Please hide the back and sides of the robot's advertising monitor. Visitors see it from the side, so it should look like a thin slab.

The monitor stands on end and leans back 5°. Its steel frame is 370 × 628 mm; its back lies 31 mm behind the front of the glass, with four M4 holes 100 × 100 mm about the centre. Two metal brackets hold its 5.5 kg by those holes, from behind your part. A front frame of 390 × 644 mm, with 10 mm corners, lies flush with the glass and has to sit inside your edge. Cables enter from behind through a grommet for a 30 mm hole, on the centre line, 201 mm above the centre.

Directly above, starting 326 mm over the centre, a second screen leans back 20° more than this one; the two must look like one folded slab. Indoors, warm from the monitor, 150 a year.

An open tray of this size is a good vacuum forming: ABS drawn from 4 mm sheet to about 3 mm, a low tool cost for 150 a year, and paint for the visible sides. The tray has about a quarter more area than its mouth, so 3 mm sheet would average only 2.4 mm; the walls drawn here take 3.7 mm.

The brackets do the carrying. The monitor's screws pass through the floor and clamp it between monitor and brackets, so the tray needs no fixings of its own. The 3 mm floor behind a 31 mm monitor makes it 34 mm deep.

Outside it is 397 × 652 mm. The sides thin to about 2.85 mm as they draw, which leaves a mouth some 391 mm wide and 0.65 mm beside the front frame. They lean 2° for release.

The top wall is mitred. Half of the 20° fold is 10°, and I lean the wall 11°, so the two screens meet at the front edge and open slightly behind it. Corners are 7 mm at the fold and 13.5 mm at the foot, where the mouth's corner then runs close to the frame's. The floor's edge has 5 mm, which helps the sheet into the corner.

The part in FreeCAD (millimetres):

```python
"""Lower screen housing, lying on its back: y runs up the glass to the fold at y = 0, so the monitor's centre is at y = -326; z = 0 is the front of the glass."""

import math
import FreeCAD as App
import Part
from FreeCAD import Vector

SIDES = (-1, 1)
CLEAR = {2.2: 2.7, 3: 3.4, 4: 4.5, 5: 5.5, 6: 6.6}  # clearance holes
WALL = 3  # plastic covers
GROMMET_HOLE = 30


def pairs(x, *ys):
    """Places left and right of the middle."""
    return [(side * x, y) for y in ys for side in SIDES]


def grid(dx, dy, x=0, y=0):
    """The corners of a rectangle about x, y."""
    return [(x + u * dx / 2, y + v * dy / 2) for u in SIDES for v in SIDES]


def tan(angle):
    return math.tan(math.radians(angle))


LOWER_LEAN, CHEST_LEAN = 5, 25
HOUSING_W = 397
HOUSING_D = 34
LOWER_L = 652
HOUSING_SIDE = 2.85
LOWER_FLOOR = WALL - HOUSING_D
BEZEL_R = 10
LOWER_MID = -LOWER_L / 2
LOWER_VESA = grid(100, 100, 0, LOWER_MID)  # VESA 100, M4
LOWER_CABLE_Y = -125


def prism(points, along):
    """A closed outline, extruded."""
    return Part.Face(Part.makePolygon(points + points[:1])).extrude(along)


def housing_body(length, wall=0, past=0):
    """A drafted solid from the fold at y = 0 to y = length, mitred at the fold. With wall: the room inside it; past lengthens it beyond the mouth."""
    way, deep = math.copysign(1, length), HOUSING_D - wall
    mitre = (CHEST_LEAN - LOWER_LEAN) / 2 + 1
    near, far, half = wall * math.hypot(1, tan(mitre)), abs(length) - wall, HOUSING_W / 2 - wall
    side = [(way * (near - past * tan(mitre)), past), (way * (far + past * tan(2)), past), (way * (far - deep * tan(2)), -deep), (way * (near + deep * tan(mitre)), -deep)]
    front = pairs(half + past * tan(2), past) + pairs(half - deep * tan(2), -deep)[::-1]
    body = prism([Vector(-HOUSING_W, y, z) for y, z in side], Vector(2 * HOUSING_W, 0, 0))
    body = body.common(prism([Vector(x, 2 * length, z) for x, z in front], Vector(0, -4 * length, 0))).Solids[0]
    for end, radius in ((0, 7), (length, BEZEL_R + 3.5)):
        body = body.makeFillet(radius - wall, [e for e in body.Edges if e.BoundBox.ZLength > 10 and abs(e.CenterOfMass.y - end) < 15])
    back = min(body.Faces, key=lambda f: f.CenterOfMass.z)
    return body.makeFillet(5 - wall, back.Edges)


LOWER_HOLES = [(CLEAR[4], LOWER_VESA), (GROMMET_HOLE, [(0, LOWER_CABLE_Y)])]
length = -LOWER_L
holes = LOWER_HOLES
floor = LOWER_FLOOR

tray = housing_body(length)
room = housing_body(length, HOUSING_SIDE, 2)
tray = tray.cut(room.translated(Vector(0, 0, floor + HOUSING_D - HOUSING_SIDE)))
for d, spots in holes:
    for x, y in spots:
        tray = tray.cut(Part.makeCylinder(d / 2, 2 * WALL, Vector(x, y, -HOUSING_D)))

result = tray
Part.show(result)
```
